When the covers of a wafer robot come off, its connector panel must stay on the frame, and two of these pieces, one above the other, tie the panel's left side to an upright stay. From the mast's axis (x right, y rear), the stay's side face lies at x = -80 with its front edge at y = -107, and an M4 screw comes through it at y = -102; the panel's rear face lies at y = -120.5, and an M3 screw comes through it at x = -51.5, at the same height. A moving cable loop sweeps the space behind y = -95, the panel's opening begins at x = -40.5, and the cover's inner corner has a radius of 75.5 mm about (-48, -48); hands push and pull on the connectors, the air is ISO Class 3, and 600 pieces are needed a year.

Two faces at right angles have to be joined past a moving cable. A short slanting block does it, milled from 12 mm 6061 aluminium plate, with a 14 mm wide face at each end. Thin sheet would need nuts behind it, while the block takes both threads directly: M4, 11.5 mm deep, toward the stay and M3, 8 mm deep, toward the panel.

The back of the block stops at y = -97, 2 mm in front of the cable loop. That puts the M4 thread 5 mm from the edge, with 3 mm of metal beside it. The M3 thread also lies 5 mm from its edge, and the block ends 6 mm short of the panel's opening. In front, the slanted side keeps the block inside the cover's round corner, with 1.9 mm free at the tightest point.

Both screws lie at mid-thickness, and the same piece serves at either height.

The part in build123d (millimetres):

```python
"""Panel bracket. Reaches from the stay to the panel, which so stays on the frame when the cover is off"""

from build123d import *

BODY_W = 250  # over the covers, front to rear
SHEET = 1.5
POST_OUT = BODY_W / 2 - SHEET
STAY_X = -85
STAY_T = 10
PANEL_T = 3
PANEL_SCREW_X = 51.5
PANEL_BRACKET_T = 12
PANEL_BRACKET_Y = -102  # of its screw in the stay
PANEL_BRACKET_EDGE = 5
PANEL_BRACKET_W = 14
PITCH = {2: 0.4, 2.5: 0.45, 3: 0.5, 4: 0.7, 5: 0.8, 6: 1, 8: 1.25}
LEFT = (-1, 0, 0)
FRONT = (0, -1, 0)
HANGING = (Align.CENTER, Align.CENTER, Align.MAX)
CUT = Mode.SUBTRACT


def facing(way, *points):
    """Places on a face that looks along way."""
    return [Location(Plane(point, z_dir=way)) for point in points]


def drill(places, d, depth):
    with Locations(*places):
        Cylinder(d / 2, depth, align=HANGING, mode=CUT)


def tap(places, m, depth):
    """A blind thread, drilled two pitches deeper."""
    drill(places, m - PITCH[m], depth + 2 * PITCH[m])
    drill(places, m, depth)


PANEL_BRACKET_FOOT = facing(LEFT, (STAY_X + STAY_T / 2, PANEL_BRACKET_Y, PANEL_BRACKET_T / 2))
PANEL_BRACKET_NOSE = facing(FRONT, (-PANEL_SCREW_X, PANEL_T - POST_OUT, PANEL_BRACKET_T / 2))

stay, panel, wide = STAY_X + STAY_T / 2, PANEL_T - POST_OUT, PANEL_BRACKET_W
right, back = PANEL_BRACKET_EDGE - PANEL_SCREW_X, PANEL_BRACKET_Y + PANEL_BRACKET_EDGE
with BuildPart() as bracket:
    with BuildSketch():
        Polygon((stay, back), (stay, back - wide), (right - wide, panel), (right, panel), (right, panel + wide), (stay + wide, back), align=None)
    extrude(amount=PANEL_BRACKET_T)
    tap(PANEL_BRACKET_FOOT, 4, 11.5)
    tap(PANEL_BRACKET_NOSE, 3, 8)

result = bracket.part
```
